Behind a generator's steel front panel, live terminals need a closed cover. Datum is the middle of the panel's back face: x to the right seen from the front, y up, depth to the rear.

M6 studs stand at (±149, 0). Terminals reach 28 mm deep, between x = -118 and 86, and the push-on connectors and their wires want 15 mm more. A capacitor, 38 x 58 x 26 mm deep, sits at (115, 0); its ear is 12 mm above its base and takes a 4.2 mm tapping screw at (90, -25). A 20 mm square connector snaps in from behind at (41, 0), and a grommet needs a 10 mm hole at (-88, 14).

The engine's crankcase stands 43.8 mm deep, with its top at y = -25. It can swing 9 mm toward the panel and rise 1.5 mm.

The circuit is 120 V, so the material mustn't feed a fire. The box has to come off for repairs. 50,000 a year.

In front of the crankcase only 43.8 - 9 = 34.8 mm is safe, but terminals and connectors need 43 mm. So the box has two depths. The main part is 280 x 84 mm and 32 mm deep. A well, 225 x 53 mm, goes back to 50 mm; its underside is at y = -17, 8 mm above the crankcase. That leaves 20 mm behind the longest terminal.

The capacitor sits beside the well on the shallow floor, 26 mm in a clear 30 mm. A 12 mm boss with a 3.3 mm hole takes its screw. Connector and grommet go through the back of the well.

I choose flame-retardant PC-ABS V0, injection moulded with 2 mm walls, so that it cools evenly. The sides have 1.5 degrees of draft, and every opening lies along the mould's stroke, so no slides are needed.

Two ears, 3 mm thick, reach the studs. Their 11.3 mm holes leave room for steel collars, which carry the nuts' load so that the plastic doesn't creep.

The part in FreeCAD (millimetres):

```python
"""Electrical box."""

import math

import FreeCAD as App
import Part
from FreeCAD import Vector

AXIS_Z = 121
BOOT_Y = 66
BOOT_RISE = 21
CONDUIT_X = 41
PANEL_Z = 208
BOX, BOX_EAR_X, BOX_EAR_T, BOX_WALL, BOX_COLLAR = (280, 84, 32), 149, 3, 2, 11
WELL, WELL_AT, WELL_DEPTH = (225, 53, 8), (-17.5, 9.5), 50  # room for the push-on terminals, above the crankcase
PLUG_W = 20
CAPACITOR_AT = (115, 0)
CAPACITOR_EAR = (-25, -25)
EAR_Z = 12
GROMMET_AT = (-88, 14)


def rounded(length, width, corner):
    """A rounded rectangle."""
    x, y = length / 2 - corner, width / 2 - corner
    return Part.makePlane(2 * x, 2 * y, Vector(-x, -y, 0)).makeOffset2D(corner)


def inset(size, by):
    return size[0] - 2 * by, size[1] - 2 * by, size[2] - by


PLUG_AT = (CONDUIT_X, AXIS_Z + BOOT_Y + BOOT_RISE - PANEL_Z)
BOX_EARS = [(-BOX_EAR_X, 0), (BOX_EAR_X, 0)]
CAPACITOR_BOSS = (CAPACITOR_AT[0] + CAPACITOR_EAR[0], CAPACITOR_AT[1] + CAPACITOR_EAR[1])


def tub(plan, at, top, bottom, radius):
    """A rounded block that narrows downwards from top to bottom, with its bottom edge rounded."""
    length, width, corner = plan
    height = top - bottom
    narrowing = height * math.tan(math.radians(1.5))
    x, y = length / 2 - corner, width / 2 - corner  # centres of the corners

    # two crossing bars with tapered sides, and a quarter cone in each corner
    section = [(-width / 2, top), (width / 2, top), (width / 2 - narrowing, bottom), (narrowing - width / 2, bottom)]
    points = [Vector(-x, v, z) for v, z in section]
    lengthwise = Part.Face(Part.makePolygon(points + points[:1])).extrude(Vector(2 * x, 0, 0))

    section = [(-length / 2, top), (length / 2, top), (length / 2 - narrowing, bottom), (narrowing - length / 2, bottom)]
    points = [Vector(u, -y, z) for u, z in section]
    crosswise = Part.Face(Part.makePolygon(points + points[:1])).extrude(Vector(0, 2 * y, 0))

    quarter = Part.makeCone(corner - narrowing, corner, height, Vector(0, 0, bottom), Vector(0, 0, 1), 90)
    corners = [
        quarter.rotated(Vector(0, 0, 0), Vector(0, 0, 1), angle).translated(Vector(u, v, 0))
        for angle, u, v in [(0, x, y), (90, -x, y), (180, -x, -y), (270, x, -y)]
    ]

    block = lengthwise.multiFuse([crosswise] + corners).removeSplitter()
    edges = [e for e in block.Edges if all(abs(v.Z - bottom) < 1e-5 for v in e.Vertexes)]
    return block.makeFillet(radius, edges).translated(Vector(*at, 0))


def box_form(skin):
    """All that lies within the box's outside (skin 0) or inside (skin BOX_WALL)."""
    radius = 2 + BOX_WALL - skin
    box = tub(inset((*BOX[:2], 8), skin), (0, 0), 0, skin - BOX[2], radius)
    well = tub(inset(WELL, skin), WELL_AT, 4 - BOX[2], skin - WELL_DEPTH, radius)
    return box.fuse(well).removeSplitter()


floor = BOX_WALL - BOX[2]

ears = rounded(2 * BOX_EAR_X + 19, 21, 9).extrude(Vector(0, 0, -BOX_EAR_T))
ear_holes = [Part.makeCylinder((BOX_COLLAR + 0.3) / 2, BOX_EAR_T, Vector(x, y, -BOX_EAR_T)) for x, y in BOX_EARS]

boss_at = Vector(*CAPACITOR_BOSS, floor)
boss = Part.makeCone(9 / 2, 9 / 2 - EAR_Z * math.tan(math.radians(1)), EAR_Z, boss_at)
boss_hole = Part.makeCylinder(3.3 / 2, EAR_Z, boss_at)

plug_hole = (
    rounded(PLUG_W + 0.2, PLUG_W + 0.2, 0.5)
    .extrude(Vector(0, 0, floor + WELL_DEPTH))
    .translated(Vector(*PLUG_AT, -WELL_DEPTH))
)
grommet_hole = Part.makeCylinder(10 / 2, floor + WELL_DEPTH, Vector(*GROMMET_AT, -WELL_DEPTH))

result = (
    box_form(0)
    .fuse(ears)
    .cut(box_form(BOX_WALL))
    .cut(ear_holes)
    .fuse(boss)
    .cut(boss_hole)
    .cut(plug_hole)
    .cut(grommet_hole)
    .removeSplitter()
)
Part.show(result)
```
